- Job: carry the electronics behind a drone's battery bay.
- Datum: x from the centreline, s back from the pod's nose.
- It bridges two frames, each 3 thick, with front faces at s = 496 and 790. The front frame's opening is 132 wide, the rear one's 92. In the front one lies a tab of the battery floor, 40 wide and 3 thick.
- A circuit board stack stands on four M3 screws at x = ±43, s = 516 and 616.
- Stuck on top: a radio, 40 x 65, at x = 28 from s = 690; a receiver, 33 x 56, at x = -28 from s = 690; another, 14 x 36, at x = -44 from s = 640.
- The pod's inside leaves x = ±61 at the rear.
- Load: about 0.5 kg in all, at 3 g.
- 200 a year; dry; as light as possible.

The load is small: 0.5 kg at 3 g is 15 N. Even if all of it stood at the middle of the 291 span, the moment would be 1.1 N m. That lets me cut much of the floor away.

I use 3 mm plywood, laser cut, 112 wide. Two openings, 52 x 47 and 56 x 108, lie along the middle, where no unit is stuck. Beside the larger one 56 of width remains, with a modulus of 84 mm³, so the stress stays near 13 MPa. A bridge of 10 between the openings ties the two sides together.

The front edge has a notch 40.15 wide and 3 deep that takes the battery floor's tab, so the two floors line up. At the rear a tab 90 wide enters the frame's opening with 1 to spare on each side. The board's screws pass through 3.4 holes.

CAD program (CadQuery, mm):

```python
"""Avionics tray."""

import cadquery as cq

PLY = 3
SLOT_PLAY = 0.15
CLEAR = {3: 3.4, 4: 4.5, 5: 5.3, 10: 10.2, 12: 12.2, 16: 16.2}  # clearance holes by thread
REAR_FRAME_S = 496
AFT_FRAME_S = 790
STACK_S, STACK_HOLES = 566, (86, 100)  # distribution board with the autopilot over it


def window(width, y, radius=0):
    """A plate of the ply's thickness, centred on x, between two values of y."""
    plate = cq.Workplane("XY", origin=(0, y[0], 0)).box(
        width, y[1] - y[0], PLY, centered=(True, False, False)
    )
    return plate.edges("|Z").fillet(radius) if radius else plate


result = (
    window(112, (REAR_FRAME_S, AFT_FRAME_S))
    .union(window(90, (AFT_FRAME_S, AFT_FRAME_S + PLY)))
    .cut(window(40 + SLOT_PLAY, (REAR_FRAME_S, REAR_FRAME_S + PLY)))
    .cut(window(52, (REAR_FRAME_S + 9, STACK_S - 14), 8))
    .cut(window(56, (STACK_S - 4, STACK_S + 104), 10))
    .copyWorkplane(cq.Workplane("XY", origin=(0, STACK_S, 0)))
    .rarray(*STACK_HOLES, 2, 2)
    .circle(CLEAR[3] / 2)
    .cutBlind(PLY)
)
```
